Between the two gear stages of a rebar bender's reducer stands this upright shaft, which turns at about 122 rpm in oil, carries 155 N m (658 N m at the disc / 4.25) and reverses after every bend. Going up from its lower bearing's underside, it holds a 25 x 52 x 15 mm bearing at 0 to 15 mm, a loose spacer up to 21 mm, a driven wheel with a 30 mm bore and an 8 x 7 x 22 mm key at 21 to 45 mm, and a second such bearing at 101.5 to 116.5 mm. At 55 to 91 mm it must drive a 51-tooth wheel of module 4, shifted by -0.4, at 126 mm centre distance and a ratio of 4.25; 800 are needed a year.

With 51 teeth on the wheel, a ratio of 4.25 leaves 12 for the pinion. Its root diameter is only 41.2 mm. A separate pinion on a 30 mm keyed shaft would have 2.3 mm of metal over its keyway, so shaft and pinion are one piece.

Twelve plain teeth would be undercut. A shift of +0.4 prevents that and matches the wheel's -0.4. The pinion is 44 mm long, 4 mm more than the wheel at each end, so small errors in height cost no tooth width.

The teeth carry 155/0.024 = 6.5 kN, hence case-hardened 16MnCr5. At the keyseat, which leaves 26 mm of the 30, torsion is about 155,000/3,450 = 45 MPa.

A 38 mm collar is the driven wheel's shoulder, and a 32 mm neck the upper bearing's. Both are thinner than the tooth roots, so the hob runs out freely. Bearing and wheel seats are ground between centres after hardening.

The part in CadQuery (millimetres):

```python
"""Layshaft, upright about Z. Heights are the machine's: the lower bearing's underside is at z = 511."""

import math
import cadquery as cq

SLOW_M, SLOW_TEETH, SLOW_SHIFT = 4, (12, 51), 0.4
LAY_PINION = (SLOW_M, SLOW_TEETH[0], SLOW_SHIFT)
BACKLASH = 0.1
BOX_Z = 521
BOX_TOP = 612
BOX_WALL = 5
FLOOR_Z = BOX_Z + BOX_WALL
GASKET_T = 0.5
LID_Z = BOX_TOP + GASKET_T
BEARINGS = {"6205": (25, 52, 15, 33.6)}  # bore, outside, width, inner ring
JOURNAL = 0.01
SLOW_Z, SLOW_W, FAST_Z, FAST_W = 566, 36, 532, 24  # the wheels' lower faces and widths
PRESS = 0.03
SMALL_KEY = (8, 7, 4, 3.3)
LAY_KEY_L = 22
LAY_KEY_Z = FAST_Z + FAST_W / 2 + 0.5
LAY_SEAT_D = 30
CENTRES = {2.5: (5.3, 5.2)}  # centre holes: pilot, mouth and depth
GROUND, ROOT_R = "ground", 0.8  # mark the ground steps of a shaft; the radius at its shoulders


def tan(degrees):
    return math.tan(math.radians(degrees))


def turned(profile):
    """A round piece about Z from the corners (diameter, z) of its half section."""
    return cq.Workplane("XZ").polyline([(d / 2, z) for d, z in profile]).close().revolve(360, (0, 0, 0), (0, 1, 0))


def step_corners(steps, lead=1):
    """The outside of a shaft from (diameter, from z, to z) rows, lowest first, and the corners at the roots of its shoulders. Each step has a lead-in; at its shoulder a ground one has a relief DIN 509 E 0.8 x 0.3."""
    points, roots, sizes = [], [], [0, *(row[0] for row in steps), 0]
    for (d, low, high, *ground), below, above in zip(steps, sizes, sizes[2:]):
        for z, inward, other in ((low, 1, below), (high, -1, above)):
            if d > other:
                edge = min(lead, (d - other) / 8)
                end = [(d - 2 * edge, z), (d, z + inward * edge)]
            else:
                end = [(d - 0.6, z), (d - 0.6, z + inward * 1.4), (d, z + inward * 2.5)] if ground else [(d, z)]
                roots.append(end[0])
            points += end[::inward]
    return points, roots


def stepped(steps, lead=1, root=ROOT_R):
    """Such a shaft, with the root radius at its shoulders."""
    points, roots = step_corners(steps, lead)
    shaft = turned([(0, steps[0][1]), *points, (0, steps[-1][2])])

    def at_root(edge):
        return any(abs(2 * edge.radius() - d) < 1e-3 and abs(edge.Center().z - z) < 1e-3 for d, z in roots)

    return shaft.edges("%CIRCLE").filter(at_root).fillet(root)


def centre_hole(pilot):
    """DIN 332 A, down from z = 0."""
    mouth, deep = CENTRES[pilot]
    cone = (mouth - pilot) / 2 / tan(30)
    return turned([(0, 0), (mouth, 0), (pilot, -cone), (pilot, -deep), (0, -deep - 0.3 * pilot)])


def tip_d(m, z, shift):
    return m * (z + 2 + 2 * shift)


def tooth_gaps(m, z, shift, low, high):
    """What the hob takes from the blank of a 20 degree spur gear, with a tooth on +X."""
    sin, cos, r, nose = math.sin(math.radians(20)), math.cos(math.radians(20)), m * z / 2, 0.3 * m
    half, deep, tip = math.pi * m / 4 - shift * m * tan(20) + BACKLASH / 2, (1.25 - shift) * m - nose, tip_d(m, z, shift) / 2 + 0.2
    land = half - deep * tan(20) - nose / cos

    def touch(reach, normal, travel):
        x, y = reach * math.cos(math.radians(normal)), r - reach * math.sin(math.radians(normal))
        return math.hypot(x, y), math.pi / z - math.atan2(x, y) + travel / r

    def at(radius, angle):
        return radius * math.cos(angle), radius * math.sin(angle)

    root = [touch(deep / math.sin(math.radians(a)) + nose, a, deep / tan(a) - land) for a in (90, 65, 45, 30)]
    first, last = deep / sin + nose, r * sin - math.sqrt(tip**2 - (r * cos) ** 2)
    flank = root + [touch(d, 20, d / cos - half) for d in (first + (last - first) * f for f in (0, 0.3, 0.5, 0.68, 0.85, 1))]
    root_r, root_a = flank[0]

    gaps = cq.Workplane("XY", origin=(0, 0, low)).circle(tip + 1).moveTo(*at(root_r, -root_a))
    for k in range(z):
        middle = 2 * math.pi * k / z
        up, down = [at(q, middle - a) for q, a in flank], [at(q, middle + a) for q, a in reversed(flank)]
        gaps = (
            gaps.spline(up[1:], includeCurrent=True)
            .threePointArc(at(tip, middle), down[0])
            .spline(down[1:], includeCurrent=True)
            .threePointArc(at(root_r, middle + math.pi / z), at(root_r, middle + 2 * math.pi / z - root_a))
        )
    return gaps.close().extrude(high - low)


LAY_PINION_Z = (SLOW_Z - 4, SLOW_Z + SLOW_W + 4)
LAY_STEPS = [
    (BEARINGS["6205"][0] + JOURNAL, FLOOR_Z - BEARINGS["6205"][2], FAST_Z + 0.5, GROUND),
    (LAY_SEAT_D + PRESS, FAST_Z + 0.5, FAST_Z + FAST_W, GROUND),
    (38, FAST_Z + FAST_W, LAY_PINION_Z[0]),
    (tip_d(*LAY_PINION), *LAY_PINION_Z),
    (32, LAY_PINION_Z[1], LID_Z),
    (BEARINGS["6205"][0] + JOURNAL, LID_Z, LID_Z + BEARINGS["6205"][2], GROUND),
]

# round-ended keyseat, from its floor outwards
keyseat = (
    cq.Workplane(cq.Plane((LAY_SEAT_D / 2 - SMALL_KEY[2], 0, LAY_KEY_Z), (0, 0, 1), (1, 0, 0)))
    .slot2D(LAY_KEY_L, SMALL_KEY[0])
    .extrude(10)
)
centre = centre_hole(2.5)

result = (
    stepped(LAY_STEPS)
    .cut(tooth_gaps(*LAY_PINION, *LAY_PINION_Z))
    .cut(keyseat)
    .cut(centre.rotate((0, 0, 0), (1, 0, 0), 180).translate((0, 0, LAY_STEPS[0][1])))
    .cut(centre.translate((0, 0, LAY_STEPS[-1][2])))
)
```
